This part closes the underside of a sealed contactor and carries it beside a motor. Measure from the contactor's axis and the floor's upper face, where a 65 mm gasket, squeezed to 1.5 mm, and a 34 mm plastic seat lie under a 65 mm housing flange. Towards the motor the gasket's edge has a notch of 4 mm radius, centred 35 mm from the axis. Six 2.5 mm rivets stand on a 58 mm circle, the first 30 degrees from the direction of the motor. The motor's axis is parallel, 94.3 mm away; its shell is 114 mm across and takes two M6 screws 23 mm above the floor's face, 30 ± 1.5 degrees each side of the line between the axes. A knock puts 80 N on the contactor's axis, along it. The place is wet and salty, and 200,000 are needed a year.

Floor and bracket are one piece of 2 mm S355MC, the cold-forming grade, made in a progressive die and zinc plated, so no joint lies between the floor and the motor screws. The plate is 66 mm across, with 2.7 mm rivet holes.

The neck is 28 mm wide and bends up with a 2 mm inside radius. With 80 N at 35 mm, it sees 2,800 / (28 × 2² / 6) = 150 MPa, against a yield of 355 MPa. A dart struck 1 mm into the bend stiffens it further. Rounded reliefs of 1 mm radius end the neck at the ears.

The web stands 1.5 mm clear of the flange and 1.3 mm off the shell. Each ear steps out to a saddle of 57 mm radius that lies on the shell. The 8 mm slots have their round ends centred at 27.5 degrees and are open outward, which covers the screws' scatter. The web has four windows.

CAD program (CadQuery, mm):

```python
"""Base. The contactor's axis is Z and the motor lies towards +X; z = 0 is the floor's underside, so its upper face is at z = 2."""

import math

import cadquery as cq

sheet = 2
base_r, neck_w, neck_fillet = 33, 28, 2
web_x, web_w, web_bend_r = 36, 30, 2
dart_r, dart_depth = 2, 1  # a stiffening dart, struck into the bend from outside
ear_z, ear_h, ear_corner = 7, 36, 3
step_r, step_angle, step_flat = 1.6, 65, 2.1
saddle_r, saddle_start, saddle_arc, toe_l = 57, 22, 14.5, 3.5  # the ears lie on a 4.5 inch motor shell
slot_w, slot_arc = 8, 5.5  # for M6 or 1/4 inch screws; the round end is centred this many degrees along the saddle
window_w, window_h, window_r, window_dy, window_dz = 8, 6.5, 1, 17, 14
rivet_count, rivet_circle, rivet_start = 6, 29, 30  # evenly spaced
rivet_hole = 2.7
armpit_r = (web_w - neck_w) / 2
bend_h = web_bend_r + sheet


def ahead(pose, length):
    """Go straight on from a pose (x, y, heading)."""
    x, y, heading = pose
    a = math.radians(heading)
    return x + length * math.cos(a), y + length * math.sin(a), heading


def bend(pose, radius, turn):
    """Follow an arc from a pose; a positive turn is to the left."""
    x, y, heading = pose
    chord = 2 * radius * math.sin(math.radians(abs(turn) / 2))
    x, y, _ = ahead((x, y, heading + turn / 2), chord)
    return x, y, heading + turn


def beside(pose, distance):
    """The point at a distance to the left of a pose."""
    x, y, heading = pose
    return ahead((x, y, heading + 90), distance)[:2]


def make_ear():
    """The +y half of the bracket's upper part: web, step and slotted saddle."""
    bend_r = step_r + sheet / 2
    web = (web_x - sheet / 2, web_w / 2, 90)
    out = bend(web, bend_r, -step_angle)
    step = ahead(out, step_flat)
    back = bend(step, bend_r, step_angle - saddle_start)
    heel = ahead(back, step_flat)
    saddle = bend(heel, saddle_r + sheet / 2, -saddle_arc)
    toe = ahead(saddle, toe_l)

    poses = (web, out, step, back, heel, saddle, toe)
    inner = [beside(pose, sheet / 2) for pose in poses]
    outer = [beside(pose, -sheet / 2) for pose in poses]
    ear = (
        cq.Workplane("XY", origin=(0, 0, ear_z))
        .moveTo(web_x - sheet, 0)
        .lineTo(*inner[0])
        .tangentArcPoint(inner[1], relative=False)
        .lineTo(*inner[2])
        .tangentArcPoint(inner[3], relative=False)
        .lineTo(*inner[4])
        .tangentArcPoint(inner[5], relative=False)
        .lineTo(*inner[6])
        .lineTo(*outer[6])
        .lineTo(*outer[5])
        .tangentArcPoint(outer[4], relative=False)
        .lineTo(*outer[3])
        .tangentArcPoint(outer[2], relative=False)
        .lineTo(*outer[1])
        .tangentArcPoint(outer[0], relative=False)
        .lineTo(web_x, 0)
        .close()
        .extrude(ear_h)
    )

    x, y, heading = bend(heel, saddle_r + sheet / 2, -slot_arc)
    a = math.radians(heading)
    slot_plane = cq.Plane(
        origin=(x, y, ear_z + ear_h / 2),
        xDir=(math.cos(a), math.sin(a), 0),
        normal=(math.sin(a), -math.cos(a), 0),
    )
    slot = (
        cq.Workplane(slot_plane)
        .center(ear_h / 2, 0)
        .slot2D(ear_h + slot_w, slot_w)
        .extrude(slot_w, both=True)
    )
    return ear.cut(slot).edges("#Z").edges(">Y").fillet(ear_corner)


def make_dart(radius):
    """A round bar that lies across the bracket's bend at 45 degrees, on the dart's axis."""
    plane = cq.Plane(origin=(web_x - bend_h, 0, bend_h), xDir=(1, 0, -1), normal=(1, 0, 1))
    return (
        cq.Workplane(plane)
        .center(bend_h - dart_depth + dart_r, 0)
        .circle(radius)
        .extrude(2 * bend_h, both=True)
    )


def make_ridge():
    """What the dart raises inside the bend."""
    inside = cq.Workplane("XY", origin=(web_x - bend_h, 0, bend_h)).box(
        2 * web_bend_r, web_w, 2 * web_bend_r
    )
    return make_dart(dart_r + sheet).intersect(inside)


ear = make_ear()

plate = (
    cq.Workplane("XY")
    .circle(base_r)
    .extrude(sheet)
    .union(cq.Workplane("XY").box(web_x, neck_w, sheet, centered=(False, True, False)))
    .edges("|Z")
    .edges("<X")
    .fillet(neck_fillet)
    .cut(
        cq.Workplane("XY", origin=(web_x - bend_h, 0, 0)).box(
            2 * bend_h, 2 * neck_w, 4 * sheet, centered=(False, True, True)
        )
    )
)
rivet_holes = (
    cq.Workplane("XY")
    .polarArray(rivet_circle, rivet_start, 360, rivet_count)
    .circle(rivet_hole / 2)
    .extrude(sheet)
)

neck_bend = (
    cq.Workplane("YZ", origin=(web_x - bend_h, 0, 0))
    .moveTo(0, sheet / 2)
    .rect(neck_w, sheet)
    .revolve(90, (0, bend_h), (-1, bend_h))
)

web_foot = (
    cq.Workplane("YZ", origin=(web_x - sheet, 0, bend_h))
    .box(web_w, ear_z - bend_h, sheet, centered=(True, False, False))
    .cut(
        cq.Workplane("YZ", origin=(web_x - sheet, 0, bend_h))
        .rarray(web_w, 1, 2, 1)
        .slot2D(2 * (ear_z - bend_h), 2 * armpit_r, 90)
        .extrude(sheet)
    )
)

windows = (
    cq.Workplane("YZ", origin=(web_x - sheet, 0, ear_z + ear_h / 2))
    .rarray(window_dy, window_dz, 2, 2)
    .rect(window_w, window_h)
    .extrude(sheet)
    .edges("|X")
    .fillet(window_r)
)

result = (
    plate.cut(rivet_holes)
    .union(neck_bend)
    .union(web_foot)
    .union(ear)
    .union(ear.mirror("XZ"))
    .cut(windows)
    .union(make_ridge())
    .cut(make_dart(dart_r))
)
```
